Ten thousand of these are needed a year, ten in each plotter. The part sits on an M4 axle between a mounting plate and a guide wheel, and takes the screw's clamp force of about 1 kN. The wheel is 9 mm wide, its middle runs 11.5 mm from the plate, and its ball bearing lies flush with its side. The bearing's inner ring is 4 mm in the bore and 5.6 mm outside; the shields around it lie 0.3 mm back, and the outer ring, which turns, begins at 7.9 mm. In some places the plate's hole is 5.2 mm wide, with the axle 0.5 mm off its centre.

The length follows from the wheel: 11.5 mm less half of 9 mm is 7 mm. A plain turned sleeve does the job, and 8 mm bright bar in 6061 aluminium needs no turning on the outside.

The two ends differ. Toward the bearing a 1 mm chamfer leaves a face 6 mm across. It bears on the inner ring alone, since the shields lie back and the outer ring starts well outside it. A full 8 mm face would touch the outer ring and brake the wheel. Toward the plate the chamfer is only 0.3 mm. The 7.4 mm face still overlaps the 5.2 mm hole by 3.7 - 2.6 - 0.5 = 0.6 mm on its narrowest side.

The bore is 4.1 mm, close on the screw. On the inner ring the clamp force gives 1,000 / 11.4 = 88 N/mm², well below what the alloy yields at.

The model, in CadQuery:

```python
"""Spacer."""

import cadquery as cq

AXLE_HOLE = 4.1
SPACER_LENGTH, SPACER_DIAMETER, SPACER_CHAMFER = 7, 8, 0.3
SPACER_NOSE = 1  # a wider chamfer, so that it bears on the bearing's inner ring alone

spacer = (
    cq.Workplane("XY")
    .circle(SPACER_DIAMETER / 2)
    .extrude(SPACER_LENGTH)
    .faces("<Z")
    .chamfer(SPACER_CHAMFER)
    .faces(">Z")
    .chamfer(SPACER_NOSE)
    .faces(">Z")
    .workplane()
    .hole(AXLE_HOLE)
)

result = spacer
```
